- Long middle piece of a hollow drive shaft in a robot's forearm, between a belt pulley at the rear and a gear unit at the front.
- Each end enters the socket of a splined end piece: bore 59.5 mm, 35 mm deep, 68 mm outside. The socket floors lie 884 mm apart.
- The end pieces are carried by hubs about 960 mm apart.
- Another shaft runs inside. Its thickest part, 48.5 mm, must pass through during assembly.
- A turning coupling, 44 mm across, crosses at a right angle with its axis 55 mm below this one, 195 mm from the rear socket's floor.
- Torque 67.5 N m at peak; 2,015 rpm.
- Dry.
- 600 a year.

Room, not strength, sets the section. A 50 mm bore passes the 48.5 mm part, and 60 mm outside stays 3 mm clear of the crossing coupling. That gives a 5 mm wall, in which 67.5 N m makes only 3 MPa of shear. A tube this wide is also stiff: over 960 mm it would first whirl at roughly 10,000 rpm, five times its speed.

So it can be plain bright tube of quenched and tempered 42CrMo4, sawn to 884 mm. Only the ends are worked. Each is ground to 59.58 mm over 36 mm, both in one set-up so that the sockets line up. That is 0.08 mm of press in a 59.5 mm socket, about 21 MPa of pressure, and it grips with some 490 N m at a friction of 0.12. No key, pin or weld is needed.

The part in build123d (millimetres):

```python
"""A4 shaft."""

import math
from functools import cache
from typing import NamedTuple
from build123d import *

EXTENSION = 250
CUT = Mode.SUBTRACT
PITCH = {3: 0.5, 4: 0.7, 5: 0.8, 6: 1, 8: 1.25, 10: 1.5, 12: 1.75, 14: 2, 16: 2, 18: 2.5, 20: 2.5, 24: 3}
TAP_DRILL = {3: 2.5, 4: 3.3, 5: 4.2, 6: 5, 8: 6.8, 10: 8.5, 12: 10.2, 14: 12, 16: 14, 18: 15.5, 20: 17.5, 24: 21}
CLEARANCE = {3: 3.4, 4: 4.5, 5: 5.5, 6: 6.6, 8: 9, 10: 11, 12: 13.5, 16: 17.5, 20: 22, 24: 25}
HEAD = {3: (5.5, 2.5), 4: (7, 3), 5: (8.5, 4), 6: (10, 5), 8: (13, 6), 10: (16, 8), 12: (18, 10), 16: (24, 14), 20: (30, 17)}
COUNTERBORE = {4: 8, 6: 11, 8: 14, 10: 17, 12: 20, 16: 25}
LEAD_IN = 0.5
SEAL_LEAD = (1.8, 5)
FINE_PITCH = 1.5
POINT = 0.3  # length of a 118 degree drill point, in diameters


def along_x(x=0, y=0, z=0, way=1):
    return Plane((x, y, z), x_dir=(0, 1, 0), z_dir=(way, 0, 0))


def along_y(x=0, y=0, z=0, way=1):
    return Plane((x, y, z), x_dir=(1, 0, 0), z_dir=(0, way, 0))


def along_z(x=0, y=0, z=0, way=1):
    return Plane((x, y, z), x_dir=(1, 0, 0), z_dir=(0, 0, way))


def polar(r, angle):
    return r * math.cos(math.radians(angle)), r * math.sin(math.radians(angle))


def circle_of(count, d, first=0):
    return tuple(polar(d / 2, first + 360 * k / count) for k in range(count))


def corners(width, height, radius=0, x=0, y=0):
    return [(x + i * width / 2, y + j * height / 2, radius) for i, j in ((1, 1), (-1, 1), (-1, -1), (1, -1))]


def outline(points):
    """A closed wire through corners (x, y) or (x, y, radius)."""
    turns = []
    for k, point in enumerate(points):
        here = Vector(point[:2])
        if len(point) < 3 or not point[2]:
            turns.append((here, None, here))
            continue
        back, on = ((Vector(points[i % len(points)][:2]) - here).normalized() for i in (k - 1, k + 1))
        half = math.acos(back.dot(on)) / 2
        reach = point[2] / math.tan(half)
        turns.append((here + back * reach, here + (back + on).normalized() * point[2] * (1 / math.sin(half) - 1), here + on * reach))
    edges = []
    for (start, middle, end), following in zip(turns, turns[1:] + turns[:1]):
        if middle is not None:
            edges.append(Edge.make_three_point_arc(start, middle, end))
        if (following[0] - end).length > 1e-6:
            edges.append(Edge.make_line(end, following[0]))
    return Wire(edges)


def sketch(shape, at=Plane.XY):
    return at * Face(shape if isinstance(shape, Wire) else outline(shape))


def pad(shape, z0, z1, at=Plane.XY, mode=Mode.ADD):
    """Extrudes an outline on a plane, from z0 to z1 above it."""
    extrude(sketch(shape, at.offset(z0)), amount=z1 - z0, dir=at.z_dir, mode=mode)


def turn(profile, at=Plane.XY, mode=Mode.ADD):
    """Revolves a profile (radius, z) about the plane's normal."""
    revolve(sketch(profile, Plane(at.origin, x_dir=at.x_dir, z_dir=-at.y_dir)), Axis(at.origin, at.z_dir), mode=mode)


def ring(d, z0, z1, at=Plane.XY, mode=Mode.ADD, bore=0):
    turn([(bore / 2, z0), (d / 2, z0), (d / 2, z1), (bore / 2, z1)], at, mode)


class Round(NamedTuple):
    """A turned shape: its outside and its bore as steps (diameter, from, to)."""
    outside: list
    bore: list = []
    seal_passes: float = None  # the z of an outer edge that a seal is pushed over

    def contour(self, inside=False):
        """(radius, z) along the outside or the bore, with a lead-in on each edge that isn't a groove's."""
        steps, out, points = (self.bore, -1, []) if inside else (self.outside, 1, [])
        groove = lambda k: 0 < k < len(steps) - 1 and all(out * (steps[i][0] - steps[k][0]) > 0 for i in (k - 1, k + 1))
        for k, (d, *ends) in enumerate(steps):
            for way, z in zip((1, -1), ends):
                beside = k - way
                proud = not 0 <= beside < len(steps) or out * (d - steps[beside][0]) > 2 * LEAD_IN + 0.1 and not groove(beside)
                sealed = not inside and z == self.seal_passes and not groove(k)
                lead, long = SEAL_LEAD if sealed else (LEAD_IN, LEAD_IN)
                points += [(d / 2 - out * lead, z), (d / 2, z + way * long)][::way] if proud or sealed else [(d / 2, z)]
        return points

    def build(self):
        axis = [(0, self.outside[0][1]), (0, self.outside[-1][2])]
        turn(self.contour() + (self.contour(inside=True) if self.bore else axis)[::-1])


class Drilled(NamedTuple):
    """A hole: its mouth, the way in, the drill, its full depth, and the thread in it."""
    at: Vector
    along: Vector
    d: float
    depth: float
    tap: int = 0
    tap_depth: float = 0
    flat: bool = False

    @property
    def pitch(self):
        return FINE_PITCH if self.d == self.tap - FINE_PITCH else PITCH[self.tap]


def plain(at, spots, d, depth, flat=False):
    return [Drilled(at.from_local_coords(p), -at.z_dir, d, depth, flat=flat) for p in spots]


def tapped(at, spots, size, depth, fine=False):
    d, pitch = (size - FINE_PITCH, FINE_PITCH) if fine else (TAP_DRILL[size], PITCH[size])
    return [Drilled(at.from_local_coords(p), -at.z_dir, d, depth + 2 * pitch, size, depth) for p in spots]


@cache
def hole_room(d, depth, tap, tap_depth, flat):
    thread = [(tap / 2, 0), (tap / 2, tap_depth), (d / 2, tap_depth)] if tap else [(d / 2, 0)]
    profile = [(0, 0), *thread, (d / 2, depth), (0, depth + (0 if flat else POINT * d))]
    return Solid.revolve(sketch(profile, Plane.XZ), 360, Axis.Z)


def drill(holes):
    add([Plane(hole.at, z_dir=hole.along) * hole_room(*hole[2:]) for hole in holes], mode=CUT)


class Screws(NamedTuple):
    """A pattern of screws. `at` is the joint face, whose normal points to the heads; grip is what they clamp."""
    at: Plane
    spots: tuple
    size: int
    length: int
    grip: float
    washer: int = 0

    @property
    def piece(self):
        return f"{'Washer screw' if self.washer else 'Screw'} M{self.size}x{self.length}"

    def on(self, place):
        return self._replace(at=Plane(place.location * self.at.location))

    def places(self):
        return [self.at.location * Pos(x, y, self.grip) for x, y in self.spots]

    def through(self, sunk=0):
        top = self.at.offset(self.grip + sunk)
        return plain(top, self.spots, CLEARANCE[self.size], self.grip + sunk + 1) + (plain(top, self.spots, COUNTERBORE[self.size], sunk, True) if sunk else [])

    def threads(self):
        return tapped(self.at, self.spots, self.size, self.length - self.washer - self.grip + 2 * PITCH[self.size])


class Teeth(NamedTuple):
    """Involute teeth of 20 degrees, one of them on +X."""
    module: float
    count: int
    backlash: float = 0.01
    fillet: float = 0

    @property
    def pitch(self):
        return self.module * self.count / 2

    @property
    def tip(self):
        return self.pitch + self.module

    @property
    def root(self):
        return self.pitch - 1.25 * self.module

    @property
    def base(self):
        return self.pitch * math.cos(math.radians(20))

    @property
    def bore(self):
        """The bore of a hub for this spline."""
        return round(2 * self.root + 0.6, 1)

    def half(self, r):
        """Half of the angle that a tooth covers at radius r."""
        involute = lambda a: math.tan(a) - a
        return math.degrees((math.pi / 2 - self.backlash / self.module) / self.count + involute(math.radians(20)) - involute(math.acos(min(1, self.base / r))))

    def gap(self):
        low, high, middle = max(self.base, self.root), self.tip + 0.1, 180 / self.count
        flank = lambda way: [polar(r, middle + way * (middle - self.half(r))) for r in (self.root, low, (low + high) / 2, high)]
        left, right = flank(-1), flank(1)
        straight = [left[1], *([left[0], right[0]] if low > self.root else []), right[1]]
        gap = Face(Wire([*(Edge.make_line(p, q) for p, q in zip(straight, straight[1:])), Edge.make_three_point_arc(*right[1:]),
                         Edge.make_three_point_arc(right[3], polar(high, middle), left[3]), Edge.make_three_point_arc(*left[:0:-1])]))
        return gap.fillet_2d(self.fillet, gap.vertices().sort_by_distance((0, 0, 0))[:2]) if self.fillet else gap

    def hob(self, z0, z1):
        gap = Solid.extrude(Pos(0, 0, z0) * self.gap(), (0, 0, z1 - z0))
        add([Rot(0, 0, 360 * k / self.count) * gap for k in range(self.count)], mode=CUT)

    def socket(self):
        """The outline of the broach for a hub."""
        loose, low = self._replace(backlash=-self.backlash), max(self.base, self.bore / 2 + 0.1)
        radii = [self.root, *(low + (self.tip + 0.1 - low) * k / 3 for k in range(4))]
        return [polar(r, 360 * k / self.count + way * loose.half(r)) for k in range(self.count) for way in (-1, 1) for r in radii[::-way]]


SPLINE_20, SPLINE_30, SPLINE_45, SPLINE_60 = (Teeth(1.25, count) for count in (14, 22, 34, 46))  # push fits, 0.02 between the flanks


def make_ring(bore, d, wide):
    """A washer, bush, seal or needle bearing, standing on z = 0."""
    with BuildPart() as piece:
        ring(d, 0, wide, bore=bore)
    return piece.part


def make_o_ring(middle, cord):
    """ISO 3601, about z = 0."""
    with BuildPart() as o_ring:
        Torus(middle / 2, cord / 2)
    return o_ring.part


CORD, SQUEEZED, GROOVE = 2, 1.6, 2.8  # O-rings, and the depth and width of their grooves
PILOT_PLAY = 0.16
CIRCLIPS = {20: (19, 1.2, 4), 30: (28.6, 1.5, 5), 75: (72, 2.5, 8.4)}  # DIN 471: groove, thickness, height of the lugs
MOTOR_PILOT, MOTOR_RING_AT = 7, 4  # length of a motor's pilot, and the middle of its O-ring


class Motor(NamedTuple):
    """A brushless servo with brake and resolver, flange on z = 0, shaft up, plugs on +X. Its inside is."""
    square: int
    long: int
    pilot: int
    screws: Screws
    spline: Teeth
    collar: int  # where the spline starts
    hub: int  # length of the spline, up to the circlip
    room: int  # outside of the stator
    front: tuple  # outside and width of the front bearing

    @property
    def shaft(self):
        return round(2 * self.spline.tip)

    def plug(self, k):
        """Mouth of the power (0) and the resolver (1) plug; both point along -Y."""
        return self.square / 2 + 20, -45, 30 + 45 * (1 - k) - self.long

    def housing(self):
        half, flange, cap = self.square / 2, self.screws.grip, 100 - self.long
        notch = self.screws.spots[0][0] - HEAD[self.screws.size][0] / 2 - 3
        barrel = [p for i, j in ((1, 1), (-1, 1), (-1, -1), (1, -1)) for p in [(i * half, j * notch, 3), (i * notch, j * notch, 8), (i * notch, j * half, 3)][::i * j]]
        with BuildPart() as housing:
            pad(corners(self.square, self.square, 10), -flange, 0)
            pad(barrel, 14 - self.long, -flange)
            ring(self.square - 30, -self.long, 14 - self.long)
            ring(self.pilot - PILOT_PLAY, 0, MOTOR_PILOT)
            for k in (0, 1):
                x, y, z = self.plug(k)
                pad(corners(30, 30, 4, 0, z), half, x + 15, along_x())
                ring(26, y, 0, along_y(x, 0, z))
            ring(self.room, 20 - self.long, -flange - 10, mode=CUT)
            ring(self.shaft + 40, 8 - self.long, 20 - self.long, mode=CUT)
            ring(self.pilot, MOTOR_RING_AT - GROOVE / 2, MOTOR_RING_AT + GROOVE / 2, mode=CUT, bore=self.pilot - 2 * SQUEEZED)
            ring(self.front[0], -flange - 10, self.front[1] - flange - 10, mode=CUT)
            ring(self.shaft + 5.2, -8, MOTOR_PILOT, mode=CUT)
            ring(2 * self.square, cap - 2, cap, mode=CUT, bore=self.square - 4)
            drill(self.screws.through())
        return housing.part

    def stator(self):
        r, gap, front, back = self.room / 2, self.room * 0.32, -self.screws.grip - 14, 104 - self.long
        with BuildPart() as stator:
            turn([(gap, back + 18), (gap + 4, back + 18), (gap + 4, back, 4), (r - 5, back, 4), (r - 5, back + 18), (r, back + 18),
                  (r, front - 18), (r - 5, front - 18), (r - 5, front, 4), (gap + 4, front, 4), (gap + 4, front - 18), (gap, front - 18)])
        return stator.part

    def rotor(self, spline=None):
        """Another spline gives the same motor with a thinner shaft end."""
        spline = spline or self.spline
        d, clip = round(2 * spline.tip), self.collar + self.hub
        groove, thick, _ = CIRCLIPS[d]
        with BuildPart() as rotor:
            ring(d, self.collar, clip + 5)
            spline.hob(self.collar, clip + 5)
            ring(d + 2, clip, clip + thick + 0.1, mode=CUT, bore=groove)
            ring(d + 5, MOTOR_PILOT, self.collar)
            ring(self.shaft + 5, 8.2 - self.long, MOTOR_PILOT)
            ring(self.room * 0.64 - 2, 122 - self.long, -self.screws.grip - 32)
        return rotor.part

    def o_ring(self):
        return make_o_ring(self.pilot - 2 * SQUEEZED + CORD, CORD)

    def brake(self):
        return make_ring(self.shaft + 5.2, self.room, 42)

    def resolver(self):
        return make_ring(self.shaft + 5.2, self.shaft + 40, 24)

    def bearing(self):
        return make_ring(self.shaft + 5.04, *self.front)


WRIST_MOTOR = Motor(140, 245, 130, Screws(along_z(way=-1), circle_of(4, 165, 45), 10, 25, 12), SPLINE_30, 39, 61, 120, (72, 17))
ARM_BACK = -330
ARM_FRONT = 490
SLIDE = (180, 140, 15)
A4_BELT_X = ARM_BACK - SLIDE[2] + WRIST_MOTOR.collar + WRIST_MOTOR.hub


class Shaft(NamedTuple):
    """A long tube or rod whose ground ends are pressed into the sockets of two splined ends; `hub` of such an end lies in the piece that it drives."""
    spline: Teeth
    bore: int
    start: float
    end: float
    hub: int
    socket: float  # its outside
    press: float
    collar: int = 20
    steadies: tuple = ()

    @property
    def stub(self):
        """Spline, the hob's relief, the collar that stops against the hub, and the socket."""
        d, floor = 2 * self.spline.tip, self.hub + self.collar
        outside = [(d, 0, self.hub - RELIEF), (math.floor(2 * self.spline.root), self.hub - RELIEF, self.hub), (d, self.hub, floor - 8), (self.socket, floor - 8, floor + SOCKET_DEEP)]
        return Round(outside, [(self.bore, 0, floor), (self.seat, floor, floor + SOCKET_DEEP)] if self.bore else [])

    @property
    def seat(self):
        return 2 * self.spline.tip - 0.5

    @property
    def long(self):
        return self.end - self.start - 2 * (self.hub + self.collar)

    @property
    def holes(self):
        return [hole for x in self.steadies for hole in cross_hole(2 * self.spline.tip, x + STEADY_LONG / 2 - self.start - self.hub - self.collar)]


def cross_hole(d, z):
    return plain(along_x(d / 2, 0, z), [(0, 0)], SPRING_PIN[1], d + 1)


RELIEF, SOCKET_DEEP = 12, 35
END_FLOAT = 1  # between each collar of the two tubes and its hub: it takes up the sawn lengths, the stack of housings and their warming
A4_SHAFT = Shaft(SPLINE_60, 50, A4_BELT_X - 11 + END_FLOAT, ARM_FRONT + EXTENSION + 10 - END_FLOAT, 40, 68, 0.08)
STEADY_LONG, SPRING_PIN = 30, (1.8, 3, 28)
shaft = A4_SHAFT

with BuildPart() as middle:
    ring(2 * shaft.spline.tip, 0, shaft.long, bore=shaft.bore)
    for z in (0, shaft.long - SOCKET_DEEP - 1):
        ring(shaft.socket, z, z + SOCKET_DEEP + 1, mode=CUT, bore=shaft.seat + shaft.press)
    if shaft.steadies:
        drill(shaft.holes)

result = middle.part
```
